A thruster bracket is bolted under a plastic hull, below the waterline. Something must keep the sea out of the holes between them. Take the centre of the cable hole as datum.

- Above: flat plastic hull with a 23 mm cable hole, and four 6.6 mm holes at ±40 mm across and ±38 mm along.
- Inside the hull the M6 bolts pull on a steel plate of 104 x 100 mm, which is glued to the hull. They come from below, with a rubber-faced sealing washer under each head and sealant on the thread.
- Below: the bracket's flat steel face, 136 mm wide, with a 16.5 mm cable hole.
- A cable socket with a 22 mm flange lies in the hull's hole; its 14 mm nose points down through the bracket. The flange has a seal of its own, up against the steel plate.
- The joint closes to a gap of 1.25 mm.
- Water stands about 150 mm above the joint, or 1.5 kPa. The thruster pushes with 51 N either way.
- Salt water for years. 120 a year.

At 1.5 kPa the pressure is slight; what counts is even contact and tight bolt holes. I cut the gasket from flat EPDM sheet, which lasts in sea water. A laser needs no die for 120 pieces.

The sheet is 1.5 mm thick, so the 1.25 mm gap squeezes it by 17%. That seals without letting the thruster rock on soft rubber.

The outline is 104 x 100 mm with 8 mm corners, the same as the plate inside, so the rubber lies only where the hull is backed by steel. It leaves 12 mm from each bolt's centre to the edge.

The four bolt holes are 5.7 mm, smaller than the M6 bolts. The rubber grips each bolt, but it can't be relied on to fill the thread's groove, which is 0.6 mm deep. The washer under the head and the sealant on the thread close that path, so neither may be left out. The centre hole is 23 mm like the hull's, so the socket's 22 mm flange is not pinched. Water does reach this hole, through the 1.25 mm left open round the nose in the bracket. The socket's own seal stops it at the steel plate's hole, and the glue stops it between plate and hull, so the glue must run unbroken round the cable hole. The gasket can't do either.

CAD program (CadQuery, mm):

```python
"""Mount gasket."""

import cadquery as cq

GASKET_T = 1.5
GASKET_HOLE = 5.7
HULL_LEAD_D = 23
MOUNT_BOLTS, LEAD_HOLE_Y, BACKING = [(x, y) for x in (-40, 40) for y in (137, 213)], 175, (104, 100, 6)

t = GASKET_T
bolt_d = GASKET_HOLE
lead_d = HULL_LEAD_D

result = (
    cq.Workplane("XY")
    .rect(BACKING[0], BACKING[1])
    .extrude(t)
    .edges("|Z")
    .fillet(8)
    .faces(">Z")
    .workplane(origin=(0, 0, t))
    .pushPoints([(x, y - LEAD_HOLE_Y) for x, y in MOUNT_BOLTS])
    .hole(bolt_d)
    .faces(">Z")
    .workplane(origin=(0, 0, t))
    .hole(lead_d)
)
```
